- Sliding face between a carrier wall and the hardened washer of a planet pinion. It must not turn with the pinion.
- Pin through it: 20 mm. All positions from the pin's axis.
- Wall: flat, with a seat up to 35 mm across, and a 6 mm hole, 3.5 deep, centred at 19.5. One part should serve both walls.
- Steel washer: 32 across, with six 2 mm oil holes on a 13 mm radius, turning at up to 4,400 rpm.
- Room between wall and steel washer: 1 mm, plus about 0.5 of end float shared with the other end.
- Oil has to cross it outward from those holes.
- Transmission fluid, up to 120 °C; 1,200,000 a year.

Phosphor bronze runs well against hardened steel, and as 1 mm strip it suits a progressive die that pierces, trims, bends and cuts off.

A tab 4 mm wide bends down into the wall's hole and stops the washer from turning. Its middle lies 19.5 mm out. It reaches 3.2 mm down, so it can't bottom in the 3.5 hole and lift the washer. The inside bend radius is 2 mm, two thicknesses, to avoid cracks.

Six slots, 1.2 mm wide, run from 11.75 mm radius out through the rim. They sweep the steel washer's oil holes and let the oil escape outward. Inside them 1.65 mm of metal remains round the 20.2 bore. The outside is 32.5 mm, just over the steel washer, so the steel never hangs over its rim.

CAD program (CadQuery, mm):

```python
"""Bronze washer. Its back lies on z = 0, and the tab on +X reaches down into the wall."""

import cadquery as cq

WASHER_D = 32.5
WASHER_BORE = 20.2
BRONZE_T = 1
NOTCHES, NOTCH_W, NOTCH_L = 6, 1.2, 9  # oil slots, centred on the bronze washer's rim
TAB_W = 4
TAB_R = 19.5
TAB_L = 3.2
TAB_BEND_R = 2
TAB_ROOT = TAB_R - BRONZE_T / 2 - TAB_BEND_R

tab = (
    cq.Workplane("XZ")
    .lineTo(TAB_ROOT, 0)
    .tangentArcPoint((TAB_BEND_R, -TAB_BEND_R))
    .vLineTo(-TAB_L)
    .hLine(BRONZE_T)
    .vLineTo(-TAB_BEND_R)
    .tangentArcPoint((-TAB_BEND_R - BRONZE_T, TAB_BEND_R + BRONZE_T))
    .hLineTo(0)
    .close()
    .extrude(TAB_W / 2, both=True)
)

bore = cq.Workplane("XY").circle(WASHER_BORE / 2).extrude(BRONZE_T)

notches = (
    cq.Workplane("XY")
    .polarArray(WASHER_D / 2, 180 / NOTCHES, 360, NOTCHES)
    .slot2D(NOTCH_L, NOTCH_W)
    .extrude(BRONZE_T)
)

washer = (
    cq.Workplane("XY")
    .circle(WASHER_D / 2)
    .extrude(BRONZE_T)
    .union(tab)
    .cut(bore)
    .cut(notches)
)

result = washer
```
